Inside a robot's wrist, a hollow gear wheel drives the input of a hollow reducer on the same axis, and a coupling has to join the two. Counted from the front face of the wheel's ball bearing, the wheel's shank reaches to 12 mm and the reducer's shank begins at 16 mm. Both are 24.98 mm outside and 19 mm inside, with a fixed cable tube running through them. Each has three M3 radial threads, 120° apart, at 6 and at 22 mm. The bearing's inner ring is 28.8 mm across at its face. The coupling turns at up to 5,250 rpm and passes 1 N m at peak, in a greased room 50 mm across and 36 mm long. Need: 1,500 a year.

The cable tube fills the middle, so the coupling must go round the outside of both shanks. A plain sleeve does it: 25 mm bore, ground, so that one surface lines up gear wheel and reducer at 5,250 rpm. It is 28 mm long, which covers the wheel's whole shank and 12 mm of the reducer's.

The sleeve is turned from C45 with a 3.5 mm wall. Six 3.2 mm holes take M3 button screws, three into each shank. The load on each is only 1 / (0.0125 × 3) = 27 N, so three small screws are plenty, and at 120° they keep the balance. Their low heads stay inside 36 mm, well within the 50 mm room.

At the bearing the last millimetre is turned down from 32 to 28 mm. There the sleeve presses on the inner ring alone and can't rub the seal or the outer ring.

The model, in FreeCAD:

```python
"""J6 quill. The front face of the wheel's bearing lies at z = 30, and the reducer toward +z."""

import math
import FreeCAD as App
import Part
from FreeCAD import Vector

J6_SHAFT = 25
WHEEL_BEARING = 23

QUILL_FROM = WHEEL_BEARING + 7
QUILL_TO = 58
COLLAR_D = 28
QUILL_D = 32
EDGE = 0.3  # chamfer of the square edges

# A piece that is turned, then drilled
collar = Part.makeCylinder(COLLAR_D / 2, 1, Vector(0, 0, QUILL_FROM))
sleeve = Part.makeCylinder(QUILL_D / 2, QUILL_TO - QUILL_FROM - 1, Vector(0, 0, QUILL_FROM + 1))
bore = Part.makeCylinder(J6_SHAFT / 2, QUILL_TO - QUILL_FROM, Vector(0, 0, QUILL_FROM))
quill = collar.fuse(sleeve).cut(bore).removeSplitter()

# All round edges but the inner corner between collar and sleeve
edges = [
    e for e in quill.Edges
    if isinstance(e.Curve, Part.Circle)
    and not (abs(e.Curve.Radius - COLLAR_D / 2) < 0.01 and e.Curve.Center.z > QUILL_FROM + 0.5)
]
quill = quill.makeChamfer(EDGE, edges)

# Screw holes, through the wall into the bore
SCREW_HOLE_D = 3.2
SCREW_HOLE_DEPTH = 5
holes = []
for z in (52, 36):
    for angle in (0, 120, 240):
        outward = Vector(math.cos(math.radians(angle)), math.sin(math.radians(angle)), 0)
        start = outward * (QUILL_D / 2 - SCREW_HOLE_DEPTH) + Vector(0, 0, z)
        holes.append(Part.makeCylinder(SCREW_HOLE_D / 2, SCREW_HOLE_DEPTH + 0.5, start, outward))

result = quill.cut(holes)
Part.show(result)
```
